- The one slide that guides a carrier deck's side extension; the extension's other slides only float.
- Datum: the deck's middle, x outward, extension closed. It draws out by 167 mm.
- It runs in a sleeve with a 27 mm bore. A guide bush of 24.6 mm bore fills the mouth, which is at x = 264.5, and its flange's face is at x = 266.5.
- Another slide's tip stands in the same sleeve at x = -136.5. A 4 mm glide plug goes on this slide's inner end.
- From below: an 8 mm stop screw at x = 60 ends the outward travel; an M8 clamp screw at x = 240 must press on sound wall in every position.
- Outside, it is welded under a hinge tube whose axis is at x = 350.5, and carries an 8 mm rope stud at x = 353.5, pointing down.
- Load when drawn out: 375 N, 213 mm beyond the bush.
- Outdoors; 200 a year.

Bending at the bush decides the section: 375 N x 213 mm is 80 N m. A 24 x 2.5 mm tube has 824 mm³, so S235 sees 97 MPa of its 235. The tube also runs in the 24.6 mm bush with room for its coat.

I make it as long as the sleeve allows, since the length left inside is what keeps the extension square. At 495 mm, its plug stops 3 mm short of the other slide when closed, and 227 mm of tube stay inside the sleeve when drawn out.

The stop screw runs in an 8.5 mm slot in the lower wall. Its inner end stops the slide at 167 mm. The outer end has 2 mm to spare, so that the slot doesn't stop the closing. When drawn out, the slot ends 31 mm inside the sleeve's mouth, just clear of the clamp screw. The slotted tube has about 560 mm³ and sees 67 N m there, or 120 MPa.

Slot and stud hole are cut in one set-up, so the stud points straight down.

The model, in CadQuery:

```python
"""Slotted side slide. x runs outward from its inner end, which is 129.5 past the deck's middle (x = -129.5 there) when closed."""

import cadquery as cq

WELD_PLAY = 0.1  # of a tube or bar in the hole that it is welded into
TUBE = 25
SLIDE_D, SLIDE_WALL = 24, 2.5
INSIDE_W = 676
SIDE_TRAVEL = 167
SIDE_SHUT = INSIDE_W / 2 + TUBE / 2
SLIDE_PAST = 15
SLOT_W = 8.5
LONG_SLIDE_L = 495
SIDE_STOP_X = 60
STUD_D = 8
STUD_FROM_END = 12


def sleeve_tube(length, d, wall):
    """A round tube along x."""
    return cq.Workplane("YZ").circle(d / 2).circle(d / 2 - wall).extrude(length)


def stud_hole(length):
    return (
        cq.Workplane("XY", origin=(length - STUD_FROM_END, 0, -SLIDE_D / 2))
        .circle((STUD_D + WELD_PLAY) / 2)
        .extrude(SLIDE_D / 3)
    )


def stop_slot(outer_end, length, screw, travel):
    """Where the stop screw's slot starts and ends, from a slide's inner end."""
    shut = screw - (outer_end - length)
    return shut - travel + (SLOT_W - 8) / 2, shut + 2


SIDE_SLOT = stop_slot(SIDE_SHUT + SLIDE_PAST, LONG_SLIDE_L, SIDE_STOP_X, SIDE_TRAVEL)


def side_slide(length):
    return sleeve_tube(length, SLIDE_D, SLIDE_WALL).cut(stud_hole(length))


tube = side_slide(LONG_SLIDE_L)
slot = SIDE_SLOT

result = tube.cut(
    cq.Workplane("XY", origin=(sum(slot) / 2, 0, 0))
    .slot2D(slot[1] - slot[0] + SLOT_W, SLOT_W)
    .extrude(-SLIDE_D)
)
```
